Datum: the robot's vertical axis at its foot; x forward, z up.

- Job: turns on the base and carries the arm's shoulder and two drives.
- Below: reducer face at z 314, pilot 366, eight M16 on 400.
- On the axis: cable tube Ø100; bearing Ø150 × 16 from z 397 upwards, then a seal Ø120 × 12.
- Motor 1, shaft down: face at z 445, x 0, y 165; spigot 114.3, four M12 on 200.
- Shoulder axis along y at x 270, z 670. Reducer face at y −65, pilot 345, 24 M12 on 370. Motor face at y 100, flange as motor 1.
- The link arm swings beyond y −130. Its dog, at radius 228 to 282, reaches in to y −76 and must stop at 59° back and 118° forward of upright.
- Peak torque: 17.5 kN m at the shoulder, 7.8 kN m about the vertical axis.
- Gears run in grease.
- 300 a year.

Two drives at right angles, a grease room and a cable passage have to share one stiff body. A hollow casting does this in one piece; a weldment would need many plates and grease-tight seams.

I choose ductile iron. The turret's weight stands over the base, so no joint has to lift it, and iron is over twice as stiff as aluminium.

The form is a disc of about 632 mm with an upright on it. The sand mould parts at y 0 and draws along y. Three cores make the gear room with a cable bay above it, the shoulder reducer's room, and a window with a hollow wall behind it.

The reducers' pilots get 4 mm of stock, and the casting is milled from four sides. The M12 threads for the shoulder reducer are 24 mm deep, twice their diameter. Two lugs cast at the shoulder hold the buffers that meet the link's dog. Four M16 threads in the disc take eye bolts for lifting.

CAD program (build123d, mm):

```python
"""Turret."""

import math
from collections import namedtuple
from functools import cache
from build123d import *

SHOULDER = (270, 670)  # axis 2: ahead of axis 1, above the foot
DRAFT, STOCK, LEAD_IN = 1.5, 4, 0.8  # castings: draft, machining stock, chamfer of a seat
PITCH = {3: 0.5, 4: 0.7, 5: 0.8, 6: 1, 8: 1.25, 10: 1.5, 12: 1.75, 16: 2, 20: 2.5, 25: 1.5, 40: 1.5}  # M25 and M40 are cable glands
CLEAR = {3: 3.4, 4: 4.5, 5: 5.5, 6: 6.6, 8: 9, 10: 11, 12: 13.5, 16: 17.5, 20: 22}
NOTCH = (24, 6)  # mastering: a gauge blade enters the notches on both sides of an axis only at its zero
NOTCH_2 = 60
EYE_SEATS = {10: 28, 16: 37, 20: 42}  # spot faces for the collars of DIN 580 eye bolts, which are taken out after lifting
CENTRE = [(0, 0)]
UP = (Align.CENTER, Align.CENTER, Align.MIN)


def polar(r, angle, centre=(0, 0)):
    return (centre[0] + r * math.cos(math.radians(angle)), centre[1] + r * math.sin(math.radians(angle)))


def ring(pcd, count, centre=(0, 0)):
    """A bolt circle that straddles its axes."""
    return [polar(pcd / 2, 360 * (k + 0.5) / count, centre) for k in range(count)]


def groups(pcd, count, step):
    """Bolts in three groups, one over each post of a reducer's carrier."""
    return [polar(pcd / 2, 120 * g + step * (k - (count - 1) / 2)) for g in range(3) for k in range(count)]


def grid(us, vs):
    return [(u, v) for u in us for v in vs]


def both(size):
    return (-size, size)


def top(z, points=CENTRE):
    return [Pos(x, y, z) for x, y in points]


def under(z, points=CENTRE):
    return [Pos(x, y, z) * Rot(180, 0, 0) for x, y in points]


def near(y, points=CENTRE):
    return [Pos(x, y, z) * Rot(90, 0, 0) for x, z in points]


def far(y, points=CENTRE):
    return [Pos(x, y, z) * Rot(-90, 0, 0) for x, z in points]


def front(x, points=CENTRE):
    return [Plane((x, y, z), (0, 1, 0), (1, 0, 0)).location for y, z in points]


def on(frame, places):
    return [frame * at for at in places]


def lifted(places, by):
    return [at * Pos(0, 0, by) for at in places]


def radial(places, angle, r):
    """Out along a radius, with x pointing outward."""
    return [at * Rot(0, 0, angle) * Pos(r, 0, 0) for at in places]


Reducer = namedtuple("Reducer", "name ratio od flange pilot case out_d out_z spigot bore sun screw holes out_holes kg")
R1 = Reducer("hollow cycloidal reducer, size 320, 35.6:1, 3136 N m", 35.6, 436, (0, 102), 366, (-30, 102), 330, 118, 140, 106, 130, 16, ring(400, 8), {12: groups(280, 6, 14.5)},
             (46, 52, 1.7, 5.6, 1.7, 12))
R2 = Reducer("cycloidal reducer, size 700, 249:1, 7000 N m", 249, 395, (0, 40), 345, (-75, 55), 300, 65, 90, 40, 28, 12, ring(370, 24), {12: groups(256, 6, 14.5), 16: groups(180, 2, 28)},
             (22, 46, 1.9, 4.8, 3, 0.86))
R4 = Reducer("hollow cycloidal reducer, size 120, 36.75:1, 1176 N m, tilting moment 3920 N m", 36.75, 256, (0, 30), 204, (-40, 38), 176, 46, 90, 59, 76, 10, ring(232, 12), {12: groups(140, 3, 22)},
             (7.1, 8.4, 0.4, 0.81, 0.24, 3.6))
CENTRE_BEARINGS = {1: (120, 150, 16), 4: (70, 90, 10)}  # 6824 and 6814 carry the centre gears' toothed ends in the castings; the first stands above the grease, so it is sealed and greased for life
SQUEEZED = 0.8  # share of its thickness that a gasket or an O-ring keeps when fitted
MOTOR_CORD, MOTOR_GLAND = 1.5, 4  # O-ring on each motor's spigot; by how much its counterbore is wider
Shaft = namedtuple("Shaft", "d length key_w key_h key_l screw washer")
Motor = namedtuple("Motor", "name side flange body brake length spigot pcd screw shaft sockets kg")
LARGE = Motor("AC servo motor 400 V 5.5 kW, 35 N m, with shaft seal, 24 V brake of 72 N m and absolute encoder", 180, 18, 205, 258, 300, 114.3, 200, 12, Shaft(35, 79, 10, 8, 50, 8, 44), (180, 280), 30)
Gear = namedtuple("Gear", "module teeth width")
CENTRE_GEAR_1, PINION_1 = Gear(2.5, 107, 25), Gear(2.5, 25, 27)


def apart(a, b):
    return a.module * (a.teeth + b.teeth) / 2


BASE_CEILING = 160
TURRET_TOOLING = [polar(282, a) for a in (55, 125, 180, 235)]
POINTER_R = 228
POINTER_SCREWS = both(19)
NECK_TOP = 314
DISC = [(246, 300), (253, 364), (314, 377), (316, 392), (292, 416)]
UPRIGHT = [(-28, 402, 20), (268, 362, 20), (328, 392, 20), (360, 450, -12), (*SHOULDER, 224), (20, 668, -23), (-28, 625, 20)]  # corners: x, z, radius
CHEEK, TURRET_FAR, TURRET_WEB = -125, 45, -84
TURRET_WINDOW = [(142, 444, 22), (218, 431, 14)]
TURRET_HOLLOW = [(90, 432, 12), (215, 398, -20), (262, 378, 10), (314, 404, 12), (314, 480, 10), (104, 560, 10)]
TURRET_RECESS = [(303, 399, 6), (329, 399, 6), (326, 427, 7)]
TURRET_EYES = [polar(240, a) for a in (45, 150, 300, 210)]  # M16
SEAT_2, MOTOR_2_Y, MOTOR_1_Z, GEAR_ROOM_1 = -65, 100, 445, 397
TURRET_FLOOR = MOTOR_1_Z + STOCK  # of the cable bay
MOTOR_1_ANGLE = 90
MOTOR_1_AT = polar(apart(CENTRE_GEAR_1, PINION_1), MOTOR_1_ANGLE)
Stop = namedtuple("Stop", "centre angle way r length")
BUFFER, BUFFER_T, BUFFER_SEAT = (50, 36), 10, (14, 55)  # seat: width of the cutter, depth below the cheek
TURRET_STOPS = [Stop(SHOULDER, 182, 1, 234, BUFFER[0]), Stop(SHOULDER, -61, -1, 234, BUFFER[0])]
TAB_T = 4
TAB_LIFT = 2
TAB_SCREWS = [(-14, 450), (-14, 570)]
Tube = namedtuple("Tube", "od bore flange thick pilot length track cone screw holes seal")  # track: the hardened length at its end; cone: the seal's lead-in, so much under size and so long
TUBE_1 = Tube(100, 90, 134, 6, R1.bore, 280, 58, (6, 8), 5, ring(120, 4), (120, 12))
TUBE_4 = Tube(55, 45, 86, 5, R4.bore, 200, 30, (4, 6), 4, ring(74, 4), (72, 8))
Gland = namedtuple("Gland", "m across bore")
Hood = namedtuple("Hood", "tube length gland ears")  # stands over a tube's open end; its gland seals and grips the harness far up the axis
HOOD_1, HOOD_4 = Hood(TUBE_1, 210, Gland(40, 46, 26), ring(132, 3)), Hood(TUBE_4, 210, Gland(25, 30, 17), ring(104, 3))
HUB_FLOOR = -168
FIN_Y = -112
BAY_FLOOR = 163
GEAR_WALL = -70
FLOAT = 1  # room behind a bearing whose outer ring slides in its seat, so that the reducer alone places the shaft
TILT_FLANGE = (142, 157)
NOSE_T = 16
COLLAR_T = 25
COLLAR_ARM = (124, 108)
CASE_1, MOTOR_1 = under(NECK_TOP)[0], under(MOTOR_1_Z, [MOTOR_1_AT])[0] * Rot(0, 0, 180)
CASE_2 = near(SEAT_2, [SHOULDER])[0]
MOTOR_2 = near(MOTOR_2_Y, [SHOULDER])[0] * Rot(0, 0, 90)
HOOD_1_AT = Pos(0, 0, TURRET_FLOOR)
Clamp = namedtuple("Clamp", "seat bore pillar swivel", defaults=(None,))
DRESS_PADS = [(406, 536, 94), (854, 948, 104)]  # on the forearm: x from, x to, height
CLAMP_RISE = 8
CLAMPS = {"base": Clamp(under(BASE_CEILING, [(-135, 0)])[0], HOOD_1.gland.bore, 70),
          "axis 1": Clamp(front(-HOOD_1.gland.bore / 2 - CLAMP_RISE, [(0, 108)])[0] * Rot(0, 0, 90), HOOD_1.gland.bore, 0),
          "feed 2": Clamp(radial(far(TURRET_FAR - 2, [SHOULDER]), -128, 182)[0] * Rot(0, 0, 90), 12, 70),
          "tab": Clamp(near(CHEEK - TAB_LIFT - TAB_T, [(-93, 575)])[0] * Rot(0, 0, -90), 44, 0),
          "shoulder": Clamp(near(HUB_FLOOR, [(62, 30)])[0] * Rot(0, 0, -12), 44, 50),
          "link": Clamp(near(HUB_FLOOR, [(935, 0)])[0], 36, 20),
          "elbow": Clamp(near(FIN_Y + 2, [(172, 278)])[0] * Rot(0, 0, 140), 36, 20),
          "bay": Clamp(top(BAY_FLOOR, [(14, 0)])[0], 36, 75),
          "forearm": Clamp(far(GEAR_WALL, [(858, 0)])[0], HOOD_4.gland.bore, 70),
          "dress root": Clamp(top(DRESS_PADS[0][2], [(420, 0)])[0], 54, 70),
          "dress middle": Clamp(top(DRESS_PADS[1][2], [(901, 0)])[0] * Rot(0, 0, -75), 54, 20),
          "dress end": Clamp(near(-COLLAR_ARM[0], [(TILT_FLANGE[1] + NOSE_T + COLLAR_T / 2, 0)])[0], 54, 0, (20, -10))}


def clamp_feet(bore, swivel):
    return grid([0], both(bore / 2 + (18 if swivel else 14)))


def clamp_holes(name):
    return on(CLAMPS[name].seat, top(0, clamp_feet(CLAMPS[name].bore, CLAMPS[name].swivel)))


def belt(corners, inset=0):
    """Start, middle and end of the arc at each rounded corner (x, y, radius), anticlockwise; a negative radius is a hollow."""
    normals = []
    for (x0, y0, r0), (x1, y1, r1) in zip(corners, corners[1:] + corners[:1]):
        normals.append(math.degrees(math.atan2(y1 - y0, x1 - x0) - math.acos((r0 - r1) / math.hypot(x1 - x0, y1 - y0))))
    arcs = []
    for (x, y, r), a, b in zip(corners, normals[-1:] + normals, normals):
        sweep = (b - a) % 360 if r > 0 else -((a - b) % 360)
        arcs.append([polar(r - inset, a + sweep * k / 2, (x, y)) for k in range(3)])
    return arcs


def contour(corners, inset=0, plane=Plane.XY):
    """The face inside rounded corners that straight lines join."""
    arcs = belt(corners, inset)
    with BuildSketch(plane) as sketch:
        with BuildLine():
            for arc, following in zip(arcs, arcs[1:] + arcs[:1]):
                ThreePointArc(*arc)
                Line(arc[2], following[0])
        make_face()
    return sketch.sketch.face()


def oblong(u0, u1, v0, v1, r):
    return [(u0 + r, v0 + r, r), (u1 - r, v0 + r, r), (u1 - r, v1 - r, r), (u0 + r, v1 - r, r)]


def side(y):
    return Plane.XZ.offset(-y)


def slab(corners, y0, y1, edge=0, draft=DRAFT):
    """A cast wall from y0 to y1, drafted both ways from the parting at y = 0."""
    with BuildPart() as wall:
        loft([contour(corners, abs(y) * math.tan(math.radians(draft)), side(y)) for y in sorted({y0, 0, y1})], ruled=True)
        if edge:
            fillet([e for e in wall.edges() if abs(e.center().Y) > 1 and min(abs(e.center().Y - y0), abs(e.center().Y - y1)) < 0.01], edge)
    return wall.part


def turned(profile, at=Pos(), mode=Mode.ADD):
    """Revolves a profile of (radius, z) about the z of a place."""
    plane = Plane(at * Plane.XZ.location)
    with BuildSketch(plane) as half:
        Polygon(*profile, align=None)
    revolve(half.sketch.faces(), Axis(plane.origin, plane.y_dir), mode=mode)


def sleeve(bore, outside, z0, z1, at=Pos(), mode=Mode.ADD):
    turned([(bore / 2, z0), (outside / 2, z0), (outside / 2, z1), (bore / 2, z1)], at, mode)


TROUGH_R = 11
Cut = namedtuple("Cut", "name kind places size depth cored", defaults=(0,))


def machine(cuts):
    for cut in cuts:
        with BuildPart(mode=Mode.PRIVATE) as tool:
            if cut.kind == "face":
                Box(*cut.size, cut.depth, align=UP)
            elif cut.kind in ("spot", "sink"):
                Cylinder(cut.size / 2, cut.depth, align=UP)
            elif cut.kind == "slot":
                with BuildSketch():
                    SlotCenterToCenter(*cut.size)
                extrude(amount=-cut.depth)
            elif cut.kind == "trough":
                with BuildSketch():
                    RectangleRounded(*cut.size, TROUGH_R)
                extrude(amount=-cut.depth)
            elif cut.kind == "back face":
                sleeve(cut.cored, cut.size, 0, cut.depth)
            elif cut.kind == "seat":
                r = cut.size / 2
                turned([(0, 0), (r + LEAD_IN, 0), (r, -LEAD_IN), (r, -cut.depth), (0, -cut.depth)])
            else:
                r, (core, end) = cut.size / 2, drilled(cut)
                step = [(r, -cut.depth), (core / 2, -cut.depth)] if core < cut.size else []
                if cut.kind == "countersink":
                    r = sunk_head(cut.size)[0] / 2
                    step = [(core / 2, core / 2 - r)]
                turned([(0, 0), (r, 0), *step, (core / 2, -end), (0, -end - 0.3 * core)])
        add([at * tool.part for at in cut.places], mode=Mode.SUBTRACT)


def drilled(cut):
    """Diameter and depth of the drill that makes a hole, or that goes before its tap or reamer."""
    if cut.kind == "tap":
        return cut.size - PITCH[cut.size], cut.depth + 3 * PITCH[cut.size]
    if cut.kind == "countersink":
        return CLEAR[cut.size], cut.depth
    return (cut.size - (0.25 if cut.size > 13 else 0.15), cut.depth + 2) if cut.kind == "ream" else (cut.size, cut.depth)


def stop_lug(stop):
    """Cast behind a buffer, with stock for its seat."""
    face, tip = BUFFER_T + 2, stop.r + stop.length - 2
    corners = [(stop.r - 26, face), (tip, face), (tip, face + 26), (stop.r - 36, face + 62)][::stop.way]
    return slab([(*polar(behind, stop.angle + 90 * stop.way, polar(r, stop.angle, stop.centre)), 8) for r, behind in corners], CHEEK, 0)


def behind_buffer(stop, by):
    return radial(near(CHEEK, [stop.centre]), stop.angle, stop.r + stop.length / 2)[0] * Pos(0, stop.way * by, 0)


def buffer_seats(stops):
    width, depth = BUFFER_SEAT
    return Cut("buffer seats", "slot", [behind_buffer(stop, BUFFER_T - width / 2) * Pos(5, 0, 0) for stop in stops], (stops[0].length + 10, width), depth)


def notch(n, places, depth=8):
    return Cut(f"axis {n} mastering notch", "slot", places, NOTCH, depth)


def lifting_threads(m, places, depth):
    return [Cut("eye bolt seats", "sink", places, EYE_SEATS[m], 10), Cut("eye bolt threads", "tap", places, m, depth)]


def centre_seats(bearing, tube, at):
    """From the gear room outward: the centre gear's bearing and the tube's seal."""
    (bore, outside, width), way = bearing, tube.od + 8
    return [Cut("centre bearing seat", "seat", [at], outside, width + FLOAT, way),
            Cut("tube seal seat", "seat", lifted([at], -width - FLOAT), *tube.seal, way)]


def motor_seat(name, motor, at, wall, cored, thread=25):
    """Spigot bore, the O-ring's counterbore and four threads for a motor's flange."""
    return [Cut(f"{name} spigot", "seat", on(at, under(0)), motor.spigot, wall, cored),
            Cut(f"{name} O-ring seat", "spot", on(at, under(SQUEEZED * MOTOR_CORD)), motor.spigot + MOTOR_GLAND, MOTOR_CORD, motor.spigot),
            Cut(f"{name} screws", "tap", on(at, under(0, ring(motor.pcd, 4))), motor.screw, thread)]


TURRET_PLUGS = far(TURRET_FAR - 2, [polar(156, a, SHOULDER) for a in (90, -50)]) + top(DISC[-1][1] - 4, grid([-150], both(30)))
TURRET_HOLDS = [Cut("tooling holes", "drill", top(DISC[-1][1], TURRET_TOOLING), CLEAR[6], 52), Cut("hood screws", "tap", on(HOOD_1_AT, top(0, HOOD_1.ears)), 5, 14)]
TURRET_CUTS = [Cut("underside", "face", under(NECK_TOP), (510, 510), 6),
               Cut("axis 1 pilot", "seat", under(NECK_TOP), R1.pilot, 32, R1.pilot - 2 * STOCK),
               *centre_seats(CENTRE_BEARINGS[1], TUBE_1, under(GEAR_ROOM_1)[0]),
               Cut("axis 1 case screws", "tap", on(CASE_1, top(0, R1.holes)), R1.screw, 32),
               Cut("pointer screws", "tap", under(NECK_TOP, grid([POINTER_R], POINTER_SCREWS)), 5, 12),
               buffer_seats(TURRET_STOPS),
               Cut("cable plate seats", "sink", near(CHEEK - TAB_LIFT, TAB_SCREWS), 28, 4),
               Cut("axis 2 recess", "seat", near(CHEEK, [SHOULDER]), R2.od + 3, SEAT_2 - CHEEK, R2.pilot - 2 * STOCK),
               Cut("axis 2 pilot", "seat", [CASE_2], R2.pilot, 22, R2.pilot - 2 * STOCK),
               Cut("axis 2 case screws", "tap", on(CASE_2, top(0, R2.holes)), R2.screw, 24),
               notch(2, radial(near(CHEEK, [SHOULDER]), 90 + NOTCH_2, 211)),
               Cut("cable plate screws", "tap", near(CHEEK - TAB_LIFT, TAB_SCREWS), 8, 16),
               Cut("clamp seats", "sink", clamp_holes("feed 2"), 20, 4),
               Cut("clamp screws", "tap", clamp_holes("feed 2"), 6, 12),
               Cut("motor 2 face", "face", far(MOTOR_2_Y, [SHOULDER]), (270, 270), 6),
               *motor_seat("motor 2", LARGE, MOTOR_2, 10, 104),
               Cut("motor 1 face", "face", top(MOTOR_1_Z, [MOTOR_1_AT]), (210, 204), 16),
               *motor_seat("motor 1", LARGE, MOTOR_1, 10, 104),
               *lifting_threads(16, top(DISC[-1][1] - 7, TURRET_EYES), 30),
               Cut("plug seats", "sink", TURRET_PLUGS, 20, 12),
               Cut("grease ports", "tap", TURRET_PLUGS, 10, 32)]


@cache
def turret_skin():
    """Parted at y = 0, drawn along y."""
    with BuildPart() as skin:
        with BuildSketch(Plane.XZ) as half:
            Polygon((0, DISC[0][1]), *DISC, (0, DISC[-1][1]), align=None)
            fillet([v for v in half.vertices() if 350 < v.Y < 400], 7)
        revolve(axis=Axis.Z)
        add(slab(oblong(-340, 340, NECK_TOP - 5.9, DISC[-1][1] - 1, 10), -330, 330, draft=1.05), mode=Mode.INTERSECT)
        add(slab(UPRIGHT, CHEEK, TURRET_FAR, 9))
        add([stop_lug(stop) for stop in TURRET_STOPS])
        loft([contour(TURRET_RECESS, inset, side(CHEEK + y)) for y, inset in ((0, 0), (10, 2))], mode=Mode.SUBTRACT)
        for at in near(CHEEK, TAB_SCREWS):
            turned([(0, -10), (13, -10), (11, TAB_LIFT + 2), (0, TAB_LIFT + 2)], at)
        add(slab(oblong(-104, 104, 380, MOTOR_1_Z + 10, 16), -82, 262, 5))  # plinth of motor 1
        turned([(0, 0), (140, 0), (124, MOTOR_2_Y + STOCK - 40), (0, MOTOR_2_Y + STOCK - 40)], far(40, [SHOULDER])[0])  # boss of motor 2
    return skin.part


@cache
def turret_cores():
    """Gear room with the cable bay over it; room of the axis 2 reducer; window."""
    with BuildPart() as gear_room:
        extrude(contour(oblong(-130, 72, TURRET_FLOOR, 720, 8), plane=side(TURRET_WEB)), TURRET_WEB - 68)
        sleeve(0, R2.od + 20, -200, 200, CASE_2, Mode.SUBTRACT)
        r, way = R1.pilot / 2 - STOCK, TUBE_1.od / 2 + 4
        turned([(0, 240), (r, 250), (r, 356), (r + 30, 364), (r + 30, 388), (r, GEAR_ROOM_1), (way, GEAR_ROOM_1), (way, 470), (0, 470)])
        sleeve(0, 104, 346, 500, Pos(*MOTOR_1_AT))
    with BuildPart() as reducer_room:
        r = R2.pilot / 2
        turned([(0, 130), (R2.od / 2 - 7, 130), (R2.od / 2 - 3, STOCK), (r - STOCK, STOCK), (r - STOCK, -18), (r + 2, -21), (r + 2, -80), (108, -80), (88, -130),
                (52, -130), (52, -170), (49, -230), (0, -230)], CASE_2)
    with BuildPart() as window:
        extrude(contour(TURRET_WINDOW, plane=side(CHEEK - 50)), CHEEK - 20)
        with BuildPart():  # the wall behind the window is hollow
            extrude(contour(TURRET_HOLLOW, plane=side(CHEEK + 26)), CHEEK - TURRET_FAR + 48)
            sleeve(0, R2.od + 20, -200, 200, CASE_2, Mode.SUBTRACT)
    return gear_room.part, reducer_room.part, window.part


def sunk_head(m):
    """Diameter and height of an ISO 10642 head."""
    return 2.24 * m, 0.62 * m


with BuildPart() as turret:
    add(turret_skin())
    for core in turret_cores():
        add(core, mode=Mode.SUBTRACT)
    machine(TURRET_HOLDS + TURRET_CUTS)

result = turret.part
```
